The lower front cover of a cleaning robot hides the chassis and carries a touch-sensitive strip. Heights are from the floor, y runs to the rear from the robot's centre.

- It continues a rear cover that starts at y −184.5. Its outer plan is a square with bowed sides, 300 mm from centre to side at height 162 and 294 mm at height 45. The corner arcs are centred 100 mm from the middle both ways, with a radius of 187 mm at the top.
- A shelf, cemented inside at heights 130 to 135, fixes it to the chassis.
- The touch strip is bonded outside at heights 67 to 85. Its 3 mm lead enters at height 76 on the robot's left (+x), where the wall faces 40° off straight ahead.
- A scanner looks out above height 150. Two sensor beams cross the cover at about height 143, 98 mm each side.
- Pushes through the strip: up to about 160 N.
- Splashes, cleaning agents.
- 300 a year.

A large, thin, curved cover at 300 a year suits vacuum forming. ABS forms well, cements to its shelf and stands the cleaning agents; the finished wall is 2.5 mm. Forming thins the sheet: round the curve alone it stretches from 532 to 610 mm, by 15%, and covering the ends of the 114 mm deep tool takes far more. Curve and ends come to 164,000 mm² over a base of 62,000 mm², so a sheet clamped close to the tool would keep only 38% of its thickness. Clamped 100 mm clear of the tool all round, 232,000 mm² of sheet stretch to 334,000 mm², and 5 mm thin to 3.5 mm on average; the corners thin more. So the sheet starts at 5 mm, clamped that far out, and the first pieces are measured at the corners, where the wall must keep its 2.5 mm.

The piece is formed lying on its back and pulled front to rear. It ends at y −186, where the corner arcs still stand at least 27° off the pull, so it leaves the tool without an undercut. That end also leaves a 1.5 mm seam to the rear cover.

The wall leans 3° inward toward the floor. It runs round both corners in one piece, and that curve braces the lower edge when the strip is pushed.

The router lowers the top edge to height 139 over 286 mm, just under the two sensor beams. From there it ramps up to 162 at 215 mm each side, so the scanner sees past the corners too. One 5 mm hole takes the strip's lead.

The model, in CadQuery:

```python
"""Front skirt."""

import math
import cadquery as cq

HALF = 300
FRONT_CORNER, REAR_CORNER = 100, 140  # centres of the corner arcs, from the middle
SIDE_ARC = 15  # half the angle of a side's arc
WALL = 2.5
DRAFT = 3
SKIRT_LOW, SKIRT_TOP = 45, 162
NOTCH_Z, NOTCH_X, RAMP_X = 139, 143, 215  # the skirt dips in front of the lidar
SEAM_Y = -186
EDGE_LOW = 67


def tan(angle):
    return math.tan(math.radians(angle))


def polar(r, angle, x=0, y=0):
    return x + r * math.cos(math.radians(angle)), y + r * math.sin(math.radians(angle))


def facing(point, way):
    """A place whose z axis points that way."""
    return cq.Plane(origin=point, normal=way)


def bore(d, place, depth=16):
    """The tool for a hole square through a wall, at a place that faces out of it."""
    return cq.Workplane(place).circle(d / 2).extrude(depth / 2, both=True)


def on_plan(half, angle):
    """The point of the body's plan whose normal has that angle."""
    nx, ny = polar(1, angle)
    centre = FRONT_CORNER if ny < 0 else REAR_CORNER
    corner_r = half - centre * (1 + tan(SIDE_ARC / 2))
    side_r = corner_r + centre / math.sin(math.radians(SIDE_ARC))
    if abs(ny) < math.sin(math.radians(SIDE_ARC)):
        return polar(side_r, angle, math.copysign(1, nx) * (half - side_r), 0)
    if abs(nx) < math.sin(math.radians(SIDE_ARC)):
        return polar(side_r, angle, 0, math.copysign(1, ny) * (half - side_r))
    return polar(corner_r, angle, math.copysign(centre, nx), math.copysign(centre, ny))


def plan(half, z=0):
    turns = sorted([0, 180, 360] + [q + a for q in (0, 90, 180, 270) for a in (SIDE_ARC, 90 - SIDE_ARC)])
    arcs = [
        cq.Edge.makeThreePointArc(*[cq.Vector(*on_plan(half, t), z) for t in (a, (a + b) / 2, b)])
        for a, b in zip(turns, turns[1:])
    ]
    return cq.Wire.assembleEdges(arcs)


def skirt_half(z):
    return HALF - (SKIRT_TOP - z) * tan(DRAFT)


def skirt_body(inset, low=SKIRT_LOW, top=SKIRT_TOP):
    sections = [plan(skirt_half(z) - inset, z) for z in (low, top)]
    return cq.Workplane(obj=cq.Solid.makeLoft(sections, True))


EDGE_LEAD_ANGLE = 310
EDGE_LEAD = facing(
    (*on_plan(skirt_half(EDGE_LOW + 9), EDGE_LEAD_ANGLE), EDGE_LOW + 9),
    (*polar(1, EDGE_LEAD_ANGLE), 0),
)

behind_seam = cq.Workplane("XZ", origin=(0, SEAM_Y, 0)).rect(3 * HALF, 3 * HALF).extrude(-3 * HALF)

notch = (
    cq.Workplane("XZ")
    .polyline([(-NOTCH_X, NOTCH_Z), (NOTCH_X, NOTCH_Z), (RAMP_X, SKIRT_TOP), (0, 2 * SKIRT_TOP), (-RAMP_X, SKIRT_TOP)])
    .close()
    .extrude(2 * HALF)
)

result = (
    skirt_body(0)
    .cut(skirt_body(WALL, SKIRT_LOW - 5, SKIRT_TOP + 5))
    .cut(behind_seam)
    .cut(notch)
    .cut(bore(5, EDGE_LEAD))
)
```
